Five short axles a year, for one robot: three turn its wheels and two turn belt pulleys. A gearmotor drives each axle but must not carry its side load. Count z from the motor's mounting face.

- Motor shaft: 8 mm, with a flat that leaves 7 mm. It ends at z = 22 on the wheels and z = 20 on the pulleys.
- Two 12 × 21 × 5 mm ball bearings lie at z = 5.5 to 10.5 and 30.5 to 35.5. Their inner rings are 14.9 mm outside.
- The wheel hub or pulley has a 12 mm bore, with a keyway for a 4 mm key, 16 mm long, centred at z = 50.5. Its end face lies at z = 60.5. Hub, rings and spacers have to be clamped together.
- Load at peak: 5.2 N m with 150 N across the axle at z = 58.5 on the wheels, 6 N m with 470 N at z = 50.5 on the pulleys.
- The axle must go into its bearings by hand.

The motor turns the axle through a D-shaped socket. On a flat 5.3 mm wide, 6 N m presses with about 2.3 kN at one edge. That asks for hard steel, so I turn it from quenched and tempered 42CrMo4.

The socket's D runs from z = 10.5 to 22.5 and takes either shaft length. Behind it is a recess of 8.5 × 3 mm, into which the broach runs out. The wall there is still 1.7 mm, and torsion is about 24 MPa.

The journal is 11.98 mm, so it slides in. A 14.8 mm collar below the first bearing stops the inner ring without touching the outer one. The axle ends at z = 60, 0.5 mm short of the hub's face, so an M5 screw in its end clamps the whole stack against the collar.

Bending is worst at the outer bearing: 470 N × 17.5 mm on a solid 12 mm section gives 49 MPa.

The part in build123d (millimetres):

```python
"""Drive axle."""

from build123d import *

X = Vector(1, 0, 0)
Z = Vector(0, 0, 1)
LEAD_IN = 0.5
KEYS = {20: (6, 45, 3.5, 2.8), 16: (5, 28, 3, 2.3), 12: (4, 16, 2.5, 1.8)}
MOTORS = {"Wheel": (42, 50, 67, 14, 22, 25, 35, 4), "Pitch": (36, 39.5, 57, 14, 20, 22, 28, 3), "Roll": (36, 46, 46, 0, 25, 22, 28, 3)}
D_BORE, D_FLAT, D_LENGTH, D_MOUTH, D_UNDERCUT = 8.05, 3.05, 12, 8.2, (8.5, 3)  # the socket for such a shaft, and behind it the room into which the broach runs out
SLIDING = 0.02  # comes off a journal that slides into its bearings
AXLE_D = 12
AXLE_COLLAR = 14.8
AXLE_START = 3.5
AXLE_SEATS = (5.5, 30.5)
AXLE_END = 60
AXLE_KEY_Z = 50.5
AXLE_THREAD = 14
UP = (Align.CENTER, Align.CENTER, Align.MIN)


def spot(point, normal, x=None):
    """A place on a face, with z along its normal."""
    return Location(Plane(Vector(point), x_dir=x, z_dir=normal))


def holes(spots, d, depth):
    with Locations(*spots):
        Hole(d / 2, depth)


def turned(points):
    """Revolves a section of (diameter, z) or (diameter, z, chamfer) about z."""
    with BuildSketch(Plane.XZ) as section:
        Polygon(*[(p[0] / 2, p[1]) for p in points], align=None)
        for d, z, size in [p for p in points if len(p) > 2]:
            chamfer(section.vertices().sort_by_distance((d / 2, z, 0))[0], size)
    revolve(section.sketch, Axis.Z)


def key_place(d, z, way=X):
    """The floor of a keyseat in a shaft on z."""
    return spot(way * (d / 2 - KEYS[d][2]) + Z * z, way, Z)


def keyseat(d, z, way=X):
    with BuildSketch(Plane(key_place(d, z, way))) as seat:
        SlotOverall(KEYS[d][1], KEYS[d][0])
    extrude(seat.sketch, d / 2, mode=Mode.SUBTRACT)


def drive_socket(face, shaft):
    """Takes the flatted shaft of a gearmotor, of that length, whose face lies there."""
    end = shaft + 0.5
    with BuildSketch(Plane(face).offset(end)) as section:
        Circle(D_BORE / 2)
        with Locations((D_FLAT, 0)):
            Rectangle(D_BORE, D_BORE, align=(Align.MIN, Align.CENTER), mode=Mode.SUBTRACT)
    extrude(section.sketch, -D_LENGTH, mode=Mode.SUBTRACT)
    with Locations(face * Pos(0, 0, end)):
        Cylinder(D_UNDERCUT[0] / 2, D_UNDERCUT[1], align=UP, mode=Mode.SUBTRACT)
    if end - D_LENGTH > AXLE_START:
        holes([face], D_MOUTH, end - D_LENGTH)


d = AXLE_D - SLIDING
with BuildPart() as axle:
    turned([(0, AXLE_START), (AXLE_COLLAR, AXLE_START, LEAD_IN), (AXLE_COLLAR, AXLE_SEATS[0]), (d, AXLE_SEATS[0]), (d, AXLE_END, LEAD_IN), (0, AXLE_END)])
    drive_socket(Location(), MOTORS["Wheel"][4])
    keyseat(AXLE_D, AXLE_KEY_Z)
    holes([(0, 0, AXLE_END)], 5, AXLE_THREAD)

result = axle.part
```
